The head of an astronaut-shaped camera is a ball of radius 45 mm with a 2 mm wall, built from a left and a right half that close sideways on x = 0. A separate top piece is wanted that reads as the helmet's cap.

From the ball's centre, y ahead and z up:

- In side view its opening in the halves runs from (−60, 36) through (−2, 33), rounded by 90, to (22.6, 25.3). From there it follows the visor's upper edge toward (60, 36.6). The halves are cut 0.1 mm outside this line. The cut leans for draft: with each millimetre out from x = 0 it moves 0.03 mm ahead and 0.015 mm up.
- Inside each half stand two ribs, 14.3 mm apart along y, centred on y −5. They begin 22 mm from the middle at z 31.
- No fastener may show.
- People lift the whole 345 g figure by its head. That is 3.4 N, so expect a pull of 4 N.
- A small motor nods the head; every gram counts.

Two halves that close from the sides can hold a third piece without screws. The crown is a patch of a ball with a hook on each side that reaches 3 to 5 mm down under the halves' wall. Each hook is 14 mm wide and fits between the ribs with 0.15 mm on either side, so the crown can't slide forward or back. Once the halves are shut, a 4 N pull only presses the hooks against the wall from inside.

I mould it in ABS, 1.6 mm thick, to spare the motor. Its outer radius is 45.5 mm, half a millimetre proud of the halves. That makes the edge look like a cap's rim, and a small mismatch in height doesn't show.

The edge follows the opening with a gap of 0.15 mm. The hooks lie 0.1 mm under the wall, so the halves close without forcing them.

CAD program (OpenSCAD, mm):

```openscad
// Crown.

$fn = 120;

FAR = 140;  // reach of a cut that goes through everything
WALL = 2.0;
CROWN_WALL = 1.6;
SEAM = 0.1;
HELMET_R = 45;
CROWN_R = 45.5;
// side view, leaning for draft
SEAM_X = [-0.03, 1, 0] / norm([-0.03, 1, 0]);
SEAM_Z = [1, 0.03, 0.015] / norm([1, 0.03, 0.015]);
SEAM_Y = cross(SEAM_Z, SEAM_X);
CROWN_EDGE = [[-60, 36], [-2, 33], [22.6, 25.3], [60, 36.6], [60, 60], [-60, 60]];  // y, z
CROWN_EDGE_R = 90;  // rounds the one inner corner
CROWN_HOOK = [[21, 38.3], [29.5, 28.7]];  // radius, z
CROWN_HOOK_Y = [-12, 2];
CROWN_LOW = 25;  // just below the crown's lowest point
HOOK_TURN = [-39, 9];  // angles about z that span the hook
eps = 0.01;

// The crown's edge in side view, drawn in by half the seam.
module outline() {
    offset(r = -CROWN_EDGE_R - SEAM / 2, $fn = 240)
        offset(delta = CROWN_EDGE_R)
            polygon(CROWN_EDGE);
}

// The right side of the room that the crown takes.
module zone() {
    multmatrix([
        [SEAM_X[0], SEAM_Y[0], SEAM_Z[0], 0],
        [SEAM_X[1], SEAM_Y[1], SEAM_Z[1], 0],
        [SEAM_X[2], SEAM_Y[2], SEAM_Z[2], 0],
        [0, 0, 0, 1]
    ])
        translate([0, 0, -5])
            linear_extrude(CROWN_R + 7)
                outline();
}

module both_sides() {
    children();
    mirror([1, 0, 0]) children();
}

// The hook's ring, as far out as a ball of this radius.
module hook_ring(radius) {
    near = CROWN_HOOK[0];
    far = CROWN_HOOK[1];
    rotate([0, 0, HOOK_TURN[0]])
        rotate_extrude(angle = HOOK_TURN[1] - HOOK_TURN[0])
            intersection() {
                circle(radius);
                polygon([near, far, [HELMET_R, far[1]], [HELMET_R, near[1]]]);
            }
}

module hook() {
    intersection() {
        union() {
            hook_ring(HELMET_R - WALL - SEAM);
            // its root reaches into the panel
            intersection() {
                hook_ring(CROWN_R - CROWN_WALL / 2);
                zone();
            }
        }
        translate([0, CROWN_HOOK_Y[0], 0])
            cube([FAR, CROWN_HOOK_Y[1] - CROWN_HOOK_Y[0], FAR]);
    }
}

// The top of the hollow ball.
module shell() {
    rotate_extrude()
        intersection() {
            difference() {
                circle(CROWN_R);
                circle(CROWN_R - CROWN_WALL);
            }
            translate([0, CROWN_LOW]) square(FAR);
        }
}

module panel() {
    intersection() {
        shell();
        // the halves overlap a little in the middle
        both_sides()
            intersection() {
                zone();
                translate([-eps, -FAR, -FAR])
                    cube([FAR, 2 * FAR, 2 * FAR]);
            }
    }
}

union() {
    panel();
    both_sides() hook();
}
```
